Cranes lower containers onto a port vehicle between steel guides. Each guide is a bent face plate on a base plate, and upright ribs behind the face hold it up. Design the rib.

Datum: the guide's front face at its foot, and the underside of the base. That front face is the front of two wear strips, 9.5 mm thick, which lie on the face plate along its side edges; the plate behind them is 9.5 mm thick too.

- Base plate: top at 19 mm, reaching 245 mm back.
- Back of the face plate: upright at 19 mm up to a height of 96 mm, then leaning back to 157 mm at a height of 401 mm, then level toward the rear. Its inside bends have a 22 mm radius.
- A swinging container can strike with 111 kN, about 250 mm up. Up to half of that lands on one rib.
- The guides are hit daily, outdoors.
- 32 per vehicle, 1,920 a year.

The front edge has to follow the back of the face plate so that it can be welded along its whole height, with 22 mm radii where the plate bends. What I choose is the depth and the thickness.

At the foot, 55 kN × 231 mm gives 12.7 kN m. I run the rib back to 237 mm, which makes it 218 mm deep there and leaves 8 mm of base for the weld. In 9.5 mm plate the section modulus is 75,500 mm³, so the stress is about 170 MPa, half the yield of S355.

The rear edge is straight and upright, which keeps material under the top of the face, where the plate runs level. One flat laser-cut shape serves guides of any length; only the number of ribs changes.

The part in CadQuery (millimetres):

```python
"""Side guide rib."""

import math
import cadquery as cq

T10 = 9.53
T19 = 19.05
SIDE_FACE = [(0, T19), (0, 100), (145, 420), (245, 420)]
GUIDE_BEND = 22

(front, bottom), (_, knee), (shoulder, top), (end, _) = SIDE_FACE

# the rib lies two plate thicknesses inside the side face
inset = 2 * T10
slope = math.atan2(top - knee, shoulder - front)
back = end - 8

result = (
    cq.Workplane("YZ")
    .polyline([
        (back, bottom),
        (back, top - inset),
        (shoulder + inset * math.tan(slope / 2), top - inset),
        (front + inset, knee - inset * math.tan((math.pi / 2 - slope) / 2)),
        (front + inset, bottom),
    ])
    .close()
    .extrude(T10 / 2, both=True)
    .edges("|X and (not <Z) and (not >Y)")
    .fillet(GUIDE_BEND)
)
```
